This base stands on a machine plate, holds a robot arm's shoulder drive and takes in its cables. Datum: shoulder axis, plate at z = 0, rear toward +x; mm.

- Plate: M8 screws at x −60 and 140, y ±75; 6 mm pins at x −44 and 156, y 75.
- Drive: flange Ø144 x 8, top at z 164, spigot Ø100, eight M5 on Ø132, the first at 22.5°, 3 mm pin at x 66. It hangs down to z 39.
- Swing stops: M12 screws at x 79.4, y ±52.2; 1.3 kN in use, about 25 kN once in a runaway.
- Socket plate: 109 x 130, seated at x 162; M4 at y ±45, z 26, 82 and 138. A 70 wide carrier passes behind it.
- Cable plate: 55 x 69 x 3, flush at z 155; M3 at x 119 and 157, y ±29.5.
- Bottom plate: 139 x 124 x 2; M4 at x 0 and 80, y ±55.
- Protective earth: ring terminal on the floor inside, M4 at x 138, y 0, screwed down through the cable plate's opening.
- Setting gauge for the shoulder's zero: against a flat at y −78, in a notch 18 wide and 7 deep in the top edge at x 0; M4 at x ±13, z 152.
- Load: 127 N m about the axis, 109 N m tilting.
- 800 a year, indoors.

The drive needs a closed room with openings at top, rear and bottom. I sand cast it in A356 around one core, which those three openings carry and let out again. Then I mill the seats.

The side walls are 6 mm. The roof is heavier, because everything loaded hangs there: 16 mm under the flange gives the M5 screws full threads, and the M12 stop screws get 22 mm.

The tilting load is small for the foot. Across the 150 mm spacing, 109 N m pulls each of two M8 screws with about 360 N. What matters is that the base doesn't rock, so the foot is relieved by 5 mm between its ends and bears only on two strips under the screws and pins. The bottom plate sits in that relief, clear of the machine plate.

The cable plate lies in a milled recess, the socket plate in one that the core forms. The rear window is 76 mm wide, so the 70 mm carrier slides through.

The part in CadQuery (millimetres):

```python
"""Base."""

import math
import cadquery as cq


class Holes:
    """Upright holes of one size: they start at height z and run down (way -1) or up (way 1)."""

    def __init__(self, d, spots, z, depth, way=-1, through=False):
        self.d = d
        self.spots = spots
        self.z = z
        self.depth = depth
        self.way = way
        self.through = through


def polar(circle, count, first=0, x=0):
    """Evenly spaced places on a bolt circle."""
    turns = [math.radians(first + 360 * k / count) for k in range(count)]
    return [(x + circle / 2 * math.cos(a), circle / 2 * math.sin(a)) for a in turns]


def paired(*spots):
    """Each place and its mirror image across the middle plane."""
    return [(x, side * y) for x, y in spots for side in (1, -1)]


def stop_spot(post_r, screw_r, head, angle):
    """Where a stop screw stands, so that the buffer meets its head at that joint angle."""
    apart = math.acos((post_r**2 + screw_r**2 - ((BUFFER_D + head) / 2) ** 2) / (2 * post_r * screw_r))
    at = math.radians(180 - angle) - apart
    return screw_r * math.cos(at), screw_r * math.sin(at)


PITCH = {3: 0.5, 4: 0.7, 5: 0.8, 6: 1, 8: 1.25, 10: 1.5, 12: 1.75}
CLEAR = {3: 3.4, 4: 4.5, 5: 5.5, 6: 6.6, 8: 9}
CAP_HEAD = {3: (5.5, 2.5), 4: (7, 3), 5: (8.5, 4), 6: (10, 5), 8: (13, 6), 10: (16, 8), 12: (18, 10)}  # ISO 4762: head, key
DRILL_POINT = 140
LEAD_IN = 0.5
EDGE_BREAK = 0.3  # on the cut edges of the castings that a hand meets
STOCK = 2.5  # machining stock on the castings, which the foundry solution treats, quenches and ages (T6) before they are machined
DRAFT = 1.1
LID = 3
DOWEL_D = 3
DOWEL_L = 10
REAM_STOCK, REAM_ROOM = 0.2, 1.5  # the drill before a reamer is so much smaller, and goes so much deeper
SHOULDER_RANGE = 132
OVERTRAVEL = 2  # degrees from the end of a range to its stop
BUFFER_D = 24
SHOULDER_POST_R = 95
SHOULDER_STOP_SCREW = 12
STOP_HEAD_SUNK = 2
SHOULDER_STOPS = paired(stop_spot(SHOULDER_POST_R, SHOULDER_POST_R, CAP_HEAD[SHOULDER_STOP_SCREW][0], SHOULDER_RANGE + OVERTRAVEL))
BASE_R, COLLAR_R, BASE_H = 76, 81, 164
BASE_WALL, BASE_FLOOR, BASE_ROOF, DECK_ROOF = 6, 12, 140, 146
FLARE_Z, FLARE_SLOPE, FLARE_END = 127, 0.25, 115
BASE_FRONT, BASE_REAR, DECK_Z, DECK_X, DECK_RAMP = -84, 174, 155, 91, 6
CROWN = 0.7  # draft raises deck and rear by so much at the parting line
WAIST_X, HOOD_X, GROOVE_TOP = 143, 157, 144
GROOVE_RIB_Z, GROOVE_RIB_T = 44, 4
WAIST_Y, HOOD_Y, GROOVE_Y, FOOT_Y = 64, 63, 53, 88  # half widths
FOOT_H, FOOT_R, HEEL = 16, 16, 11
RELIEF_FROM, RELIEF_TO, RELIEF_H = -32, 119, 5
CHEEK_X, CHEEK_FROM, CHEEK_TO = 168, 53, 108
MARK_Y, MARK_W, MARK_DEPTH, MARK_Z, MARK_PITCH = 78, 18, 7, 152, 26  # the notch and flat on the collar that locate the shoulder's setting gauge
CONDUIT_PLATE, CONDUIT_OPENING, CONDUIT_SEAT_Z = (110, 166, 35), (116, 160, 24), DECK_Z - LID  # from, to, half width; the harness's plugs pass the opening
FLANGE_D, FLANGE_ROOM, FLANGE_T, FLANGE_SPIGOT, FLANGE_CIRCLE = 144, 145, 8, 100, 132
FLOOR_WINDOW = (-16, 104, 48)  # from, to, half width
REAR_SEAT, REAR_FROM, REAR_TO, REAR_Y = 162, 15, 148, 56  # recess of the rear plate
REAR_WINDOW = (22, 141, 38)  # from, to, half width
FOOT_HOLES = Holes(CLEAR[8], paired((-60, 75), (140, 75)), 0, FOOT_H + 2, 1, True)  # M8 table bolts
FOOT_SPOT_D, FOOT_SPOT_Z, FOOT_POINT = 18, 13.5, 118  # so deep that a long drill's point breaks the edges of seat and hole
LOCATING_HOLES = Holes(6, [(-44, 75), (156, 75)], 0, FOOT_H + 2, 1, True)  # H7, for a round and a diamond pin in the table
FLANGE_DOWEL = Holes(DOWEL_D, [(FLANGE_CIRCLE / 2, 0)], BASE_H - FLANGE_T, DOWEL_L / 2)
FLANGE_TAPS = Holes(5, polar(FLANGE_CIRCLE, 8, 22.5), BASE_H - FLANGE_T, BASE_H - FLANGE_T - BASE_ROOF, -1, True)
SHOULDER_STOP_SINKS = Holes(CAP_HEAD[SHOULDER_STOP_SCREW][0] + 0.5, SHOULDER_STOPS, BASE_H, STOP_HEAD_SUNK)
SHOULDER_STOP_TAPS = Holes(SHOULDER_STOP_SCREW, SHOULDER_STOPS, BASE_H, BASE_H - BASE_ROOF, -1, True)
CONDUIT_TAPS = Holes(3, paired((119, 29.5), (157, 29.5)), CONDUIT_SEAT_Z, CONDUIT_SEAT_Z - REAR_WINDOW[1], -1, True)
BOTTOM_TAPS = Holes(4, paired((0, 55), (80, 55)), RELIEF_H, BASE_FLOOR - RELIEF_H, 1, True)
BASE_EARTH_TAP = Holes(4, [(138, 0)], 0, BASE_FLOOR, 1, True)  # under the conduit plate's opening, which lets the driver in
REAR_SCREWS = [(side * 45, z) for z in (26, 82, 138) for side in (1, -1)]  # y, z
REAR_SEAT_TAPS = Holes(4, REAR_SCREWS, REAR_SEAT, 8)  # along x
MARK_TAPS = Holes(4, [(k * MARK_PITCH / 2, MARK_Z) for k in (-1, 1)], -MARK_Y, 6)  # along y
UP = (True, True, False)


def lean(height, angle):
    return height * math.tan(math.radians(angle))


def section(points, y):
    """A closed polygon of x, z points, upright at that y."""
    return cq.Wire.makePolygon([cq.Vector(x, y, z) for x, z in points], close=True)


def inset(points, by):
    """An anticlockwise polygon with every side moved in by so much."""
    corners = [cq.Vector(x, y) for x, y in points]
    inner = []
    for before, at, after in zip([corners[-1], *corners[:-1]], corners, [*corners[1:], corners[0]]):
        u, v = (at - before).normalized(), (after - at).normalized()
        k = by / (1 + u.dot(v))
        inner.append((at.x - k * (u.y + v.y), at.y + k * (u.x + v.x)))
    return inner


def pad(x0, x1, half, r, z, height):
    """A block with round corners, even about the middle plane."""
    return cq.Workplane(origin=((x0 + x1) / 2, 0, z)).rect(x1 - x0, 2 * half).extrude(height).edges("|Z").fillet(r)


def drill_depth(holes):
    """Depth of the full core hole under a blind thread."""
    return holes.depth + 2 * PITCH[holes.d]


def core_d(d):
    return round(d - PITCH[d], 1)


def aimed(holes):
    return [cq.Location((x, y, holes.z), (0 if holes.way > 0 else 180, 0, 0)) for x, y in holes.spots]


def cut(profile, places):
    """A turned form at each place, to be taken out of a piece."""
    form = cq.Workplane("XZ").polyline(profile).close().revolve(360, (0, 0, 0), (0, 1, 0)).val()
    return cq.Compound.makeCompound([form.moved(place) for place in places])


def tap(holes, places=None):
    """Threads at their major diameter; a blind one ends in its core hole and the drill's point."""
    r, core = holes.d / 2, core_d(holes.d) / 2
    if holes.through:
        profile = [(0, -0.1), (r, -0.1), (r, holes.depth + 1), (0, holes.depth + 1)]
    else:
        end = drill_depth(holes)
        profile = [(0, -0.1), (r, -0.1), (r, holes.depth), (core, holes.depth), (core, end), (0, end + core / math.tan(math.radians(DRILL_POINT / 2)))]
    return cut(profile, places or aimed(holes))


def drill(holes):
    end = holes.depth + holes.through
    return cut([(0, -0.1), (holes.d / 2, -0.1), (holes.d / 2, end), (0, end)], aimed(holes))


def ream(holes):
    """H7 holes; a blind one ends in the drilled hole and the drill's point."""
    r, core, end = holes.d / 2, (holes.d - REAM_STOCK) / 2, holes.depth + REAM_ROOM
    floor = [(0, holes.depth)] if holes.through else [(core, holes.depth), (core, end), (0, end + core / math.tan(math.radians(DRILL_POINT / 2)))]
    return cut([(0, -1), (r, -1), (r, holes.depth), *floor], aimed(holes))


def bore(d, x, z, depth, way=-1, lead_in=LEAD_IN):
    """A seat with a flat floor and a chamfered mouth."""
    mouth = [(d / 2 + lead_in, 0), (d / 2, lead_in)] if lead_in else [(d / 2, 0)]
    return cut([(0, 0), *mouth, (d / 2, depth), (0, depth)], aimed(Holes(d, [(x, 0)], z, depth, way)))


def trim(z, way):
    """What is faced off at that height, from above (way 1) or below."""
    return cq.Workplane(origin=(0, 0, z + way * 20)).box(1200, 400, 40)


def tangent(r, x, y):
    """Where a line from (x, y) touches a circle about the origin, on the +y side."""
    a = math.atan2(y, x) + math.acos(r / math.hypot(x, y))
    return r * math.cos(a), r * math.sin(a)


def teardrop(r, x, y, end, z=0):
    """A round front whose sides run through (x, y) and on to x = end."""
    tx, ty = tangent(r, x, y)
    far = y + (y - ty) / (x - tx) * (end - x)
    return cq.Workplane(origin=(0, 0, z)).moveTo(tx, ty).threePointArc((-r, 0), (tx, -ty)).lineTo(end, -far).lineTo(end, far).close()


def base_side(x):
    """Half width of the base's body."""
    tx, ty = tangent(BASE_R, WAIST_X, WAIST_Y)
    return ty + (WAIST_Y - ty) * (x - tx) / (WAIST_X - tx)


def side_form(points, half):
    """A side view drawn out both ways from the parting plane y = 0, with draft."""
    end = inset(points, lean(half, DRAFT))
    left, right = [cq.Solid.makeLoft([section(points, 0), section(end, way * half)]) for way in (1, -1)]
    return cq.Workplane(obj=left).union(cq.Workplane(obj=right))


def base_skin():
    """The base's outside as cast, with stock on foot and top."""
    low, high = -STOCK - 1, BASE_H + STOCK + 1
    rise = lean(FOOT_Y, DRAFT)
    flare = (high - FLARE_Z) * FLARE_SLOPE
    flared = cq.Solid.makeLoft(
        [
            teardrop(BASE_R - 1, WAIST_X, WAIST_Y - 1, HOOD_X, FLARE_Z - 1 / FLARE_SLOPE).val(),
            teardrop(BASE_R + flare, WAIST_X, WAIST_Y + flare, HOOD_X, high).val(),
        ],
        True,
    )
    collar = cq.Workplane(obj=flared).intersect(teardrop(COLLAR_R, FLARE_END, base_side(FLARE_END), HOOD_X).extrude(high))

    plan = (
        cq.Workplane(origin=(BASE_FRONT, 0, low))
        .box(BASE_REAR - BASE_FRONT + 2, 2 * FOOT_Y, 2 * FOOT_H, centered=(False, True, False))
        .edges("|Z and <X")
        .fillet(FOOT_R)
    )
    foot = side_form(
        [(BASE_FRONT - 5, low - 5), (BASE_REAR + 5, low - 5), (BASE_REAR + 5, FOOT_H + rise), (BASE_FRONT - 5, FOOT_H + rise)], FOOT_Y + 1
    ).intersect(plan)

    skin = (
        teardrop(BASE_R, WAIST_X, WAIST_Y, HOOD_X + 1, low)
        .extrude(high - low)
        .union(collar)
        .union(cq.Workplane(origin=((HOOD_X + BASE_REAR) / 2, 0, low)).box(BASE_REAR - HOOD_X + 2, 2 * HOOD_Y, high - low, centered=UP))
    )
    for side in (1, -1):
        # groove ahead of the hood, with a rib across it, and the flat of the setting gauge
        for z0, z1 in ((FOOT_H - 1, GROOVE_RIB_Z - GROOVE_RIB_T / 2), (GROOVE_RIB_Z + GROOVE_RIB_T / 2, GROOVE_TOP)):
            floor = section([(HOOD_X - 4, z0 + 1), (HOOD_X - 0.5, z0 + 1), (HOOD_X - 0.5, z1 - 0.5), (HOOD_X - 4, z1 - 0.5)], side * GROOVE_Y)
            mouth = section([(WAIST_X - 2, z0), (HOOD_X, z0), (HOOD_X, z1), (WAIST_X - 2, z1)], side * (WAIST_Y + 2))
            skin = skin.cut(cq.Solid.makeLoft([floor, mouth], True))
        skin = skin.cut(cq.Workplane(origin=(0, side * (MARK_Y + 10), FLARE_Z)).box(100, 20, 60, centered=UP))

    deck, rear, cheek = DECK_Z + CROWN, BASE_REAR + CROWN, CHEEK_X + 1
    side_view = [(BASE_FRONT + 0.1, low - 3), (rear - HEEL + low - 3, low - 3), (rear, HEEL), (rear, CHEEK_FROM - 3), (cheek, CHEEK_FROM), (cheek, CHEEK_TO), (rear, CHEEK_TO + 3),
                 (rear, deck), (DECK_X + DECK_RAMP, deck), (DECK_X - 2, high), (BASE_FRONT + 0.1, high)]
    on_foot = cq.selectors.BoxSelector((-BASE_R, -BASE_R, FOOT_H), (WAIST_X / 1.5, BASE_R, FOOT_H + rise + 0.5))
    return (
        skin.union(foot)
        .intersect(side_form(side_view, FOOT_Y + 1))
        .edges(on_foot)
        .filter(lambda e: e.Length() > 100)
        .fillet(3)
    )


def base_core(prints=12):
    """The sand core: the room inside and its three openings, which run on as prints."""
    rear = WAIST_X + 5
    z0, z1, half = REAR_WINDOW
    behind = (
        cq.Workplane()
        .polyline([(rear, -44), (rear - 16, -60), (HOOD_X + 5, -60), (HOOD_X + 5, 60), (rear - 16, 60), (rear, 44)])
        .close()
        .extrude(BASE_H)
    )
    above = (
        cq.Workplane("XZ")
        .polyline([(-BASE_R, BASE_ROOF), (DECK_X, BASE_ROOF), (DECK_X + 10, DECK_ROOF + 1), (-BASE_R, DECK_ROOF + 1)])
        .close()
        .extrude(FOOT_Y, both=True)
    )
    window = (
        cq.Workplane("YZ", origin=(rear - 1, 0, (z0 + z1) / 2))
        .rect(2 * half, z1 - z0)
        .extrude(REAR_SEAT - rear + 2)
        .edges("|X")
        .fillet(6)
    )
    return (
        teardrop(BASE_R - BASE_WALL, WAIST_X, WAIST_Y - BASE_WALL, HOOD_X, BASE_FLOOR)
        .extrude(DECK_ROOF - BASE_FLOOR)
        .cut(behind)
        .cut(above)
        .edges()
        .fillet(3)
        .union(cq.Workplane(origin=(0, 0, BASE_ROOF - 1)).circle(FLANGE_SPIGOT / 2 - STOCK).extrude(BASE_H - BASE_ROOF + 1 + prints))
        .union(cq.Workplane(origin=(0, 0, BASE_H - FLANGE_T + STOCK)).circle(FLANGE_D / 2 - STOCK).extrude(FLANGE_T - STOCK + prints))
        .union(pad(*FLOOR_WINDOW, 12, -prints, prints + BASE_FLOOR + 1))
        .union(window)
        .union(rear_recess(BASE_REAR + prints - REAR_SEAT))
    )


def rear_recess(depth):
    """The rear plate's seat, open to the rear."""
    return (
        cq.Workplane("YZ", origin=(REAR_SEAT, 0, (REAR_FROM + REAR_TO) / 2))
        .rect(2 * REAR_Y, REAR_TO - REAR_FROM)
        .extrude(depth)
        .edges("|X")
        .fillet(7)
    )


FOOT_SINKS = Holes(20, FOOT_HOLES.spots, FOOT_H + lean(FOOT_Y - FOOT_HOLES.spots[0][1], DRAFT), lean(FOOT_SPOT_D / 2, 90 - FOOT_POINT / 2) + EDGE_BREAK)

sink_r, sink_lip = FOOT_SINKS.d / 2, FOOT_SINKS.depth - lean(FOOT_SINKS.d / 2, 90 - FOOT_POINT / 2)
relief = (
    cq.Workplane("XZ")
    .polyline([(RELIEF_FROM - RELIEF_H, -1), (RELIEF_FROM - RELIEF_H, 0), (RELIEF_FROM, RELIEF_H), (RELIEF_TO, RELIEF_H), (RELIEF_TO + RELIEF_H, 0), (RELIEF_TO + RELIEF_H, -1)])
    .close()
    .extrude(FOOT_Y + 1, both=True)
)
base = (
    base_skin()
    .cut(base_core())
    .cut(trim(0, -1))
    .cut(trim(BASE_H, 1))
    .cut(relief)
    .cut(drill(FOOT_HOLES))
    .cut(drill(Holes(FOOT_SPOT_D, FOOT_HOLES.spots, FOOT_SPOT_Z + 5, 5)))
    .cut(cut([(0, -4), (sink_r, -4), (sink_r, sink_lip), (0, FOOT_SINKS.depth)], aimed(FOOT_SINKS)))
    .cut(ream(LOCATING_HOLES))
    .cut(tap(BOTTOM_TAPS))
    .cut(tap(BASE_EARTH_TAP))
    # seat of the motor flange
    .cut(bore(FLANGE_ROOM, 0, BASE_H, FLANGE_T, lead_in=0))
    .cut(bore(FLANGE_SPIGOT, 0, BASE_H - FLANGE_T, BASE_H - FLANGE_T - BASE_ROOF + 1))
    .cut(tap(FLANGE_TAPS))
    .cut(ream(FLANGE_DOWEL))
    .cut(drill(SHOULDER_STOP_SINKS))
    .cut(tap(SHOULDER_STOP_TAPS))
    # seat of the conduit plate, and the way in for the harness
    .cut(pad(*CONDUIT_PLATE, 6.5, CONDUIT_SEAT_Z, 2 * LID))
    .cut(pad(*CONDUIT_OPENING, 7, CONDUIT_SEAT_Z - CONDUIT_TAPS.depth - 1, CONDUIT_TAPS.depth + 1))
    .cut(tap(CONDUIT_TAPS))
    # a notch and two threads for the setting gauge
    .cut(cq.Workplane(origin=(0, -MARK_Y, BASE_H - MARK_DEPTH)).box(MARK_W, 20, MARK_DEPTH, centered=UP))
    .cut(tap(MARK_TAPS, [cq.Location((x, MARK_TAPS.z, z), (-90, 0, 0)) for x, z in MARK_TAPS.spots]))
    .cut(tap(REAR_SEAT_TAPS, [cq.Location((REAR_SEAT, y, z), (0, -90, 0)) for y, z in REAR_SCREWS]))
)

result = base
```
